- Main cross frame behind the mast of an unmanned helicopter. It joins mid-body, engine floor, rear sills, landing gear and skin.
- Datum: mast axis, x forward, y left, z up from the ground. Room: x −363 to −331, inside a 3 mm skin about 810 wide and reaching z 1,000. Nothing below z 412.
- Firewall: 0.8 mm stainless sheet on the front face, x −331, clamped by the screws of side plates, engine floor and sills.
- Side plates at y ±205: M5 at z 480, 620, 720, 820.
- Engine floor: M5 at y ±55 and ±160, z 445. Above it the engine's front end reaches into the frame, to x −345; crankshaft and tail drive go on through holes in the firewall.
- Sills: M8 at y ±372, z 545.
- Landing saddles under z 412: M6 at x −350, y ±211 and ±239. About 5 kN up at each saddle.
- Skin seam at x −350, with M4 screws 8 mm either side, 24 in all.
- Steady a 38 mm fuel filler at y −257, z 751.
- Tail thrust of 340 N acts 2,240 mm behind. Six a year.

One flat frame has to take landing, tail and skin loads at once, and six a year don't justify a die. I mill it from 32 mm 6061 plate, which also leaves room for both rows of skin screws beside the seam.

The rim is about 12 mm deep, enough for blind M4 threads. Posts 16 mm wide stand behind the side plates and take up most of each saddle's 5 kN, which enters the foot 20 mm outboard of them. Between them the foot is 42 mm high and takes the engine floor's screws; above it one large window leaves room for engine and drive. Short beams 27 mm high tie the posts to the rim at the sill bolts. There the tail's 340 × 2.24 = 762 N m becomes about 1 kN a side.

A lug on the right post, bored 38.2 mm, steadies the filler. All holes and threads are made in a jig.

The model, in CadQuery:

```python
"""Rear frame."""

import math
import cadquery as cq

SIDES = (-1, 1)  # right, left
PITCH = {4: 0.7, 6: 1.0}  # ISO 261 coarse
CLEAR = {5: 5.5, 8: 9}  # ISO 273 medium


def prism(points, start, end):
    """The outline with corners (y, z) or (y, z, radius), drawn out along X."""
    corners = []
    for k, point in enumerate(points):
        here, radius = cq.Vector(*point[:2]), point[2] if len(point) > 2 else 0
        back, ahead = ((cq.Vector(*points[(k + step) % len(points)][:2]) - here).normalized() for step in (-1, 1))
        half = back.getAngle(ahead) / 2
        if radius and half < math.radians(89.5):
            reach = radius / math.tan(half)
            middle = here + (back + ahead).normalized() * (radius / math.sin(half) - radius)
            corners.append((here + back * reach, middle, here + ahead * reach))
        else:
            corners.append((here, None, here))
    last = corners[-1][2]
    wire = cq.Workplane("YZ", origin=(start, 0, 0)).moveTo(last.x, last.y)
    for first, middle, second in corners:
        if (first - last).Length > 1e-6:
            wire = wire.lineTo(first.x, first.y)
        if middle is not None:
            wire = wire.threePointArc((middle.x, middle.y), (second.x, second.y))
        last = second
    return wire.close().extrude(end - start)


def thread_depth(size, grip):
    return round(grip + 1.5 * PITCH[size], 1)


def tapped(places, size, grip, above=1):
    """Blind threads for screws that go in by grip, with the tap drill's run-out.

    Each place is a point on the face and the direction out of it."""
    depth, core = thread_depth(size, grip), (size - PITCH[size]) / 2
    bottom = depth + 2 * PITCH[size]
    tool = (
        cq.Workplane("XZ")
        .polyline([(0, above), (size / 2, above), (size / 2, -depth), (core, -depth), (core, -bottom), (0, -bottom - 0.6 * core)])
        .close()
        .revolve(360, (0, 0, 0), (0, 1, 0))
        .val()
    )
    return cq.Compound.makeCompound([tool.moved(cq.Location(cq.Plane(origin=point, normal=way))) for point, way in places])


SKIN = 3
POD_ROWS = [
    (-860, 432, (35, 434), (72, 470), (80, 550, 25), (66, 592), (48, 606), (36, 622), (30, 642), (17, 652), 653),
    (-830, 430, (38, 432), (78, 468), (86, 550, 26), (72, 594), (52, 610), (39, 626), (32, 645), (18, 655), 656),
    (-785, 426, (50, 428), (102, 464), (118, 550, 28), (100, 598), (76, 620), (56, 638), (42, 655), (22, 665), 667),
    (-755, 423, (62, 425), (125, 460), (148, 550, 32), (130, 618), (106, 652), (82, 678), (58, 696), (30, 705), 708),
    (-725, 419, (74, 421), (150, 457), (180, 550, 38), (165, 660), (142, 730), (112, 772), (78, 796), (40, 808), 812),
    (-688, 414, (88, 417), (178, 453), (214, 550, 44), (204, 705), (184, 800), (148, 856), (102, 886), (52, 900), 904),
    (-640, 408, (104, 411), (210, 448), (252, 550, 48), (240, 725), (212, 830), (168, 888), (114, 920), (58, 934), 938),
    (-560, 396, (125, 400), (255, 442), (302, 550, 50), (276, 735), (238, 848), (180, 906), (120, 936), (60, 951), 955),
    (-470, 383, (145, 387), (298, 436), (350, 550, 50), (316, 740), (252, 858), (184, 912), (124, 950), (62, 971), 975),
    (-345, 365, (168, 369), (348, 428), (408, 550, 50), (368, 735), (278, 862), (190, 905), (130, 975), (66, 1001), 1005),
    (-230, 354, (185, 358), (385, 422), (452, 550, 50), (408, 730), (300, 862), (200, 908), (148, 1000), (74, 1030), 1034),
    (-120, 348, (195, 352), (410, 418), (482, 550, 50), (436, 728), (318, 864), (216, 914), (168, 1028), (84, 1056), 1059),
    (0, 345, (200, 349), (424, 416), (498, 550, 50), (452, 728), (328, 866), (226, 918), (172, 1040), (88, 1061), 1062),
    (110, 345, (200, 349), (428, 416), (503, 550, 50), (458, 728), (332, 868), (220, 918), (150, 1038), (78, 1058), 1059),
    (200, 347, (200, 351), (428, 418), (504, 550, 50), (460, 728), (334, 868), (206, 916), (142, 992), (74, 1014), 1016),
    (290, 351, (200, 355), (426, 420), (502, 550, 50), (460, 728), (334, 870), (200, 908), (134, 950), (70, 965), 967),
    (372, 357, (200, 361), (422, 424), (497, 550, 50), (460, 728), (330, 872), (196, 894), (128, 920), (66, 933), 936),
    (560, 378, (196, 382), (404, 438), (476, 550, 48), (450, 720), (312, 860), (182, 834), (118, 872), (60, 891), 895),
    (748, 408, (180, 412), (368, 462), (430, 550, 44), (410, 696), (280, 828), (168, 764), (108, 802), (55, 829), 833),
    (850, 444, (160, 447), (325, 484), (382, 565, 38), (360, 683), (246, 780), (150, 734), (96, 769), (48, 788), 792),
    (940, 484, (128, 487), (255, 515), (302, 582, 30), (286, 668), (194, 728), (122, 708), (78, 731), (39, 743), 746),
    (1005, 526, (90, 528), (174, 548), (206, 598, 21), (190, 654), (134, 686), (88, 685), (56, 694), (28, 699), 700),
    (1042, 563, (50, 564), (95, 577), (113, 608, 12), (102, 638), (74, 654), (50, 657), (31, 660), (15, 662), 662),
    (1055, 600, (10, 600), (19, 603), (23, 612, 3), (21, 619), (15, 622), (10, 623), (6, 624), (3, 624), 624),
]


def hermite(knots, values, s):
    """A curve through the values that never overshoots them."""
    k = min(max(sum(knot <= s for knot in knots) - 1, 0), len(knots) - 2)
    rate = lambda i: [(b - a) / (knots[i + 1] - knots[i]) for a, b in zip(values[i], values[i + 1])]
    slope = lambda i: rate(0) if i == 0 else rate(i - 1) if i == len(knots) - 1 else [2 * p * q / (p + q) if p * q > 0 else 0 for p, q in zip(rate(i - 1), rate(i))]
    h = knots[k + 1] - knots[k]
    t = (s - knots[k]) / h
    return [(1 + 2 * t) * (1 - t) ** 2 * a + t * (1 - t) ** 2 * h * p + t * t * (3 - 2 * t) * b + t * t * (t - 1) * h * q for a, b, p, q in zip(values[k], values[k + 1], slope(k), slope(k + 1))]


def blend(points, u):
    """The cubic B-spline that a list of points steers, at u."""
    i, t = math.floor(u), u % 1
    weights = ((1 - t) ** 3 / 6, (3 * t ** 3 - 6 * t * t + 4) / 6, (-3 * t ** 3 + 3 * t * t + 3 * t + 1) / 6, t ** 3 / 6)
    return [sum(w * p for w, p in zip(weights, column)) for column in zip(*(points(i + k) for k in (-1, 0, 1, 2)))]


POD_NET = [[x, 0, keel, *bottom, *bilge, beam - 0.1 * band, mid - band, beam, mid, beam, mid + band, *flank, *shoulder, *foot, *side, *ridge, 0, crown]
           for x, keel, bottom, bilge, (beam, mid, band), flank, shoulder, foot, side, ridge, crown in POD_ROWS]
POD_RUN = [0]
for a, b in zip(POD_NET, POD_NET[1:]):
    POD_RUN.append(POD_RUN[-1] + math.hypot(b[0] - a[0], 0.7 * max(abs(q - p) for p, q in zip(a[1:], b[1:]))))
POD_STEPS = 56
POD_STATIONS = [hermite(POD_RUN, POD_NET, k * POD_RUN[-1] / POD_STEPS) for k in range(POD_STEPS + 1)]


def pod_station(k):
    if 0 <= k <= POD_STEPS:
        return POD_STATIONS[k]
    end, inner = (0, 1) if k < 0 else (POD_STEPS, POD_STEPS - 1)
    return [2 * a - b for a, b in zip(POD_STATIONS[end], POD_STATIONS[inner])]


def pod_point(u, v):
    """The outside of the pod: u runs from the keel (0) up the right side to the crown (11) and on down the left, v from the tail (0) to the nose."""
    x, *net = blend(pod_station, v)
    corner = lambda i: (-net[2 * (i % 22)], net[2 * (i % 22) + 1]) if i % 22 <= 11 else (net[2 * (22 - i % 22)], net[2 * (22 - i % 22) + 1])
    return cq.Vector(x, *blend(corner, u))


def pod_normal(u, v):
    return (pod_point(u, v + 0.01) - pod_point(u, v - 0.01)).cross(pod_point(u + 0.01, v) - pod_point(u - 0.01, v)).normalized()


def solve(rising, goal, low, high):
    for _ in range(32):
        low, high = ((low + high) / 2, high) if rising((low + high) / 2) < goal else (low, (low + high) / 2)
    return low


def pod_v(x):
    return solve(lambda v: pod_point(0, v).x, x, 0, POD_STEPS)


def on_pod(x, u, side=-1):
    """The point on the outside at station x, and the direction out of it."""
    u, v = u if side < 0 else 22 - u, pod_v(x)
    return pod_point(u, v), pod_normal(u, v)


def u_at(x, z=None, top=None):
    """u at station x: at height z, or at a half breadth on top."""
    v = pod_v(x)
    if z is not None:
        return solve(lambda u: pod_point(u, v).z, z, 0, 11)
    return solve(lambda u: pod_point(u, v).y, -top, 5, 11)


def pod_body(depth=0):
    """The solid that lies depth under the outside."""
    rings = []
    for v in range(POD_STEPS + 1):
        points = [pod_point(u / 2, v) - pod_normal(u / 2, v) * depth for u in range(44)]
        if v in (0, POD_STEPS):
            back = -0.5 if v == 0 else 1
            end_x = pod_point(0, v).x - back * depth
            points = [cq.Vector(end_x, p.y, p.z) for p in points]
        edge = cq.Edge.makeSpline(points, periodic=True, parameters=list(range(45)))
        rings.append(cq.Wire.assembleEdges([edge]))
    return cq.Solid.makeLoft(rings)


REAR_X = -350
UNDER = SKIN + 0.1  # depth of whatever backs the skin
EDGE = 8  # from a seam to its screws
FAR = 1300
SADDLE_Y = 225


def hoop_screws(x, side, z=(), top=()):
    return [on_pod(x, u, side) for u in (*(u_at(x, h) for h in z), *(u_at(x, top=y) for y in top))]


def cowl_screws(side):
    """The M4 screws of one side of the panels that meet on this frame."""
    return (
        hoop_screws(REAR_X + EDGE, side, z=(470, 505))  # centre belly
        + hoop_screws(REAR_X - EDGE, side, z=(470, 505))  # rear belly
        + hoop_screws(REAR_X + EDGE, side, z=(580, 680, 765))  # door
        + hoop_screws(REAR_X - EDGE, side, z=(750, 860), top=(45,))  # rear cowl
        + hoop_screws(REAR_X - EDGE, side, z=(600, 705))  # fuel door
    )


FRAME_T, RING = 32, 15  # width of a frame; its windows lie this far under the outside
REAR_FRAME_X = REAR_X - 13  # its rear face
FRAME_FOOT_Z = 412
FIREWALL_X = REAR_FRAME_X + FRAME_T
PLATE_T, SIDE_Y, POST = 10, 205, 16  # side plates and the posts that they stand against
SIDE_SCREW_Z = (480, 620, 720, 820)
SILL_SCREW_Z = 545
BEAM_Z = (530, 552)
FLOOR_Z = 440
SKIN_GRIP = 5  # of an M4 x 8 through the skin
SILL_Y = 372  # where the sills are screwed to the frame
SILL_SCREW = 8
SADDLE_SCREWS, SADDLE_GRIP = (-14, 14), 12


def ring_line(x):
    """The inner edge of a frame's ring at station x, as corners in (y, z)."""
    half = []
    for u in (0, 1, 1.5, 2, 2.5, 3, 4, 5, 5.5, 6, 6.5, 7, 7.5, 8, 9, 10, 11):
        place, way = on_pod(x, u, 1)
        point = place - cq.Vector(0, way.y, way.z).normalized() * RING
        half.append((round(point.y), round(point.z)))
    return half + [(-y, z) for y, z in half[-2:0:-1]]


def clipped(points, y0, y1, z0, z1, radius=11):
    """The part of an outline inside a rectangle, with round corners."""
    for index, limit, sign in ((0, y0, 1), (0, y1, -1), (1, z0, 1), (1, z1, -1)):
        kept = []
        for a, b in zip(points, points[1:] + points[:1]):
            da, db = sign * (a[index] - limit), sign * (b[index] - limit)
            kept += [a] * (da >= 0) + ([tuple(p + (q - p) * da / (da - db) for p, q in zip(a, b))] if da * db < 0 else [])
        points = kept
    corner = lambda p: any(abs(p[i] - v) < 1e-6 for i, v in ((0, y0), (0, y1), (1, z0), (1, z1)))
    points = [p for p in points if corner(p) or all(math.dist(p, q) > 30 for q in points if corner(q))]
    return [(*p, radius) for p in points]


def frame_windows():
    inner, outer = SIDE_Y - POST / 2, SIDE_Y + POST / 2
    low, high = BEAM_Z[0], SILL_SCREW_Z + 12
    line = ring_line(REAR_FRAME_X + 4)
    foot = FRAME_FOOT_Z + 18
    return [clipped(line, -inner, inner, FLOOR_Z + 14, FAR)] + [clipped(line, *y, *z) for y in ((outer, FAR), (-FAR, -outer)) for z in ((foot, low), (high, FAR))]


FILLER_NECK, FILLER_D = (-257, 751), 38  # in line with the right tank's port

x = REAR_FRAME_X
frame = (
    cq.Workplane("XY", origin=(x, 0, FRAME_FOOT_Z))
    .box(FRAME_T, 2 * FAR, FAR - FRAME_FOOT_Z, centered=(False, True, False))
    .intersect(cq.Workplane(obj=pod_body(UNDER)))
)
for window in frame_windows():
    frame = frame.cut(prism(window, x - 1, x + FRAME_T + 1))

(y, z), post, r = FILLER_NECK, -SIDE_Y - POST / 2, 27
lug = [(-SIDE_Y, z + r + 12), (post, z + r + 12), (post, z + r, 11), (y - r, z + r, r - 1)]
lug += [(p[0], 2 * z - p[1], *p[2:]) for p in lug[::-1]]
frame = frame.union(prism(lug, x, x + FRAME_T))  # steadies the filler neck

sill_joints = [(side * SILL_Y, SILL_SCREW_Z) for side in SIDES]
side_plate_joints = [(side * SIDE_Y, h) for side in SIDES for h in SIDE_SCREW_Z]
engine_floor_joints = [(w, FLOOR_Z + PLATE_T / 2) for w in (-160, -55, 55, 160)]
front_face = cq.Workplane("YZ", origin=(FIREWALL_X, 0, 0))
frame = frame.copyWorkplane(front_face).pushPoints([FILLER_NECK]).hole(FILLER_D + 0.2)
frame = frame.copyWorkplane(front_face).pushPoints(sill_joints).hole(CLEAR[SILL_SCREW])
frame = frame.copyWorkplane(front_face).pushPoints(side_plate_joints + engine_floor_joints).hole(CLEAR[5])

saddle_joints = [(cq.Vector(REAR_X, side * SADDLE_Y + w, FRAME_FOOT_Z), cq.Vector(0, 0, -1)) for side in SIDES for w in SADDLE_SCREWS]
frame = frame.cut(tapped(saddle_joints, 6, SADDLE_GRIP))

# Threads for the cowl screws
skin_threads = [(point - way * UNDER, way) for side in SIDES for point, way in cowl_screws(side)]
frame = frame.cut(tapped(skin_threads, 4, SKIN_GRIP))

result = frame
```
